- One sheet of the stator of a three-phase outrunner; 71 are stacked to a height of just under 25 mm.
- Inside: a round carrier of 105.96 mm, with one keyway that narrows from 3.8 mm at its top to 3.2 mm, and is at least 1.1 mm deep. The sheets are glued to it.
- Outside: 42 magnets turn with their faces on a 139 mm circle. The air gap is to be 0.5 mm.
- Winding: 36 coils, one round each tooth, wound in place from the rim.
- The field alternates at up to 857 Hz. Peak torque of the whole stack is 31 N m.
- The thinnest magnetic sheet in stock is 0.35 mm.
- 568,000 a year.

At 857 Hz eddy currents heat the iron, so the sheet is the thinnest in stock, 0.35 mm, in the low-loss grade M270-35A. More than half a million a year makes it a stamping: slots and bore at one station, the rim at the next.

The rim is 138 mm, which leaves the 0.5 mm gap. Thirty-six parallel teeth of 4.8 mm stand on a yoke 4 mm wide, from the 106 mm bore to the slot floor at radius 57. The yoke carries about half a tooth's flux, so at more than half a tooth's width it isn't the bottleneck.

The teeth spread at their tips and leave a 2 mm mouth for the wire. The tips are 1.1 mm thick at the mouth and grow toward the tooth.

A key 3 mm wide and 1 mm high stands inward, in line with a tooth, and lines up the stack on its carrier.

The part in CadQuery (millimetres):

```python
"""Stator lamination."""

import math
import cadquery as cq

STATOR_D, STATOR_BORE, SLOT_R = 138, 106, 57  # bore and slots
SLOTS = 36
TOOTH_W = 4.8
SLOT_MOUTH = 2
LAMINATION_T = 0.35
KEY_W, KEY_H = 3, 1


def polar(r, degrees):
    return r * math.cos(math.radians(degrees)), r * math.sin(math.radians(degrees))


def slot_outline():
    """One slot about +x as (x, y, corner radius), open past the stator's rim."""
    half = 180 / SLOTS
    flank = [(polar(a, half)[0] + polar(TOOTH_W / 2, half - 90)[0], polar(a, half)[1] + polar(TOOTH_W / 2, half - 90)[1], 0.5)
             for a in (SLOT_R, STATOR_D / 2 - 2)]
    side = [*flank, (STATOR_D / 2 - 1.1, SLOT_MOUTH / 2, 0), (STATOR_D / 2 + 1, SLOT_MOUTH / 2, 0)]
    return [(x, -y, r) for x, y, r in side] + side[::-1]


corners = slot_outline()
slot = (
    cq.Workplane("XY")
    .polyline([c[:2] for c in corners])
    .close()
    .extrude(LAMINATION_T)
    .edges("|Z")
    .filter(lambda e: abs(e.Center().y) > SLOT_MOUTH)
    .fillet(corners[0][2])
)

key = (
    cq.Workplane("XY")
    .box(2 * KEY_H, KEY_W, LAMINATION_T, centered=(True, True, False))
    .edges("|Z")
    .fillet(0.4)
    .translate((STATOR_BORE / 2, 0, 0))
)

lamination = (
    cq.Workplane("XY")
    .circle(STATOR_D / 2)
    .circle(STATOR_BORE / 2)
    .extrude(LAMINATION_T)
    .polarArray(0, 180 / SLOTS, 360, SLOTS)
    .eachpoint(lambda loc: slot.val().moved(loc), combine="cut")
    .union(key)
)

result = lamination
```
